Nozzles and a pump hang from a 16 mm aluminium spray boom under a drone, each on a holder that can be set anywhere along the tube. Measured down from the boom's axis, the pump's bracket lies against the holder at 17 mm, and an M6 screw reaches 8 mm up from there; nozzles hang on an M6 stud that reaches 7 mm. The worst load comes from a 0.45 kg pump on two holders 46 mm apart, whose weight lies 12 mm outside one of them: a 3 g landing puts about 17 N on that one, with pesticide dripping over it; six per drone make 900 a year.

Seventeen newtons is little, so grip and clean threads decide the shape. I mill the clamp from 6061 flat bar, 18 mm long along the boom, and anodise it.

A 22 mm ring round a 16.05 mm bore leaves a 3 mm wall. The slit and its M3 pinch screw are in an ear on top, opposite the foot, which stays whole for its own thread. The clamp hangs from the top of the tube, so the weight does try to spread the slit, but with less than 17 N against about 1 kN from the screw at 0.6 N m. The screw is tapped into the far side of the ear and needs no nut.

The foot ends 17 mm below the axis and has an M6 thread right through to the bore. That gives 9 mm, so a screw that reaches 8 mm in stops short of the thin tube. Ear and foot are one 12 mm wide bar across the ring, blended with 3.2 mm radii that a 6 mm cutter can follow.

The part in CadQuery (millimetres):

```python
"""Boom clamp. Carries a nozzle or the pump bracket on an M6 thread in its foot."""

import cadquery as cq

CLEAR = {3: 3.4, 4: 4.5, 5: 5.5, 6: 6.6}
SLIP = 0.05  # a slit socket is this much over its tube
LEAD_IN = 0.5
SLIT = 1.2
BOOM_D = 16
BOOM_CLAMP_L, BOOM_CLAMP_D, BOOM_CLAMP_EAR, BOOM_CLAMP_SCREW, BOOM_CLAMP_FOOT = 18, 22, 19, 15, 17
BOOM_CLAMP_W, BOOM_CLAMP_BLEND = 12, 3.2

# A ring, and a bar across it from foot to ear that is blended into it
clamp = (
    cq.Workplane("YZ", origin=(-BOOM_CLAMP_L / 2, 0, 0))
    .circle(BOOM_CLAMP_D / 2)
    .extrude(BOOM_CLAMP_L)
    .center(0, (BOOM_CLAMP_EAR - BOOM_CLAMP_FOOT) / 2)
    .rect(BOOM_CLAMP_W, BOOM_CLAMP_EAR + BOOM_CLAMP_FOOT)
    .extrude(BOOM_CLAMP_L)
    .edges("|X")
    .filter(lambda e: 1 < abs(e.Center().z) < BOOM_CLAMP_D / 2)
    .fillet(BOOM_CLAMP_BLEND)
)

bore = (
    cq.Workplane("YZ", origin=(-BOOM_CLAMP_L / 2, 0, 0))
    .circle((BOOM_D + SLIP) / 2)
    .extrude(BOOM_CLAMP_L)
)
clamp = (
    clamp.cut(bore)
    .faces(">X")
    .edges(cq.selectors.RadiusNthSelector(1))
    .chamfer(LEAD_IN)
)

# A slit through an ear, and across it a screw that is free on the near side and tapped on the far one
slit = cq.Workplane("XY").box(BOOM_CLAMP_D, SLIT, BOOM_CLAMP_D, centered=(True, True, False))
screw = cq.Workplane("XZ", origin=(0, 0, BOOM_CLAMP_SCREW))
free = screw.circle(CLEAR[3] / 2).extrude(BOOM_CLAMP_W / 2)
tapped = screw.circle(3 / 2).extrude(-BOOM_CLAMP_W / 2)
clamp = clamp.cut(free).cut(tapped).cut(slit)

foot_thread = cq.Workplane("XY").circle(6 / 2).extrude(-BOOM_CLAMP_FOOT)

result = clamp.cut(foot_thread)
```
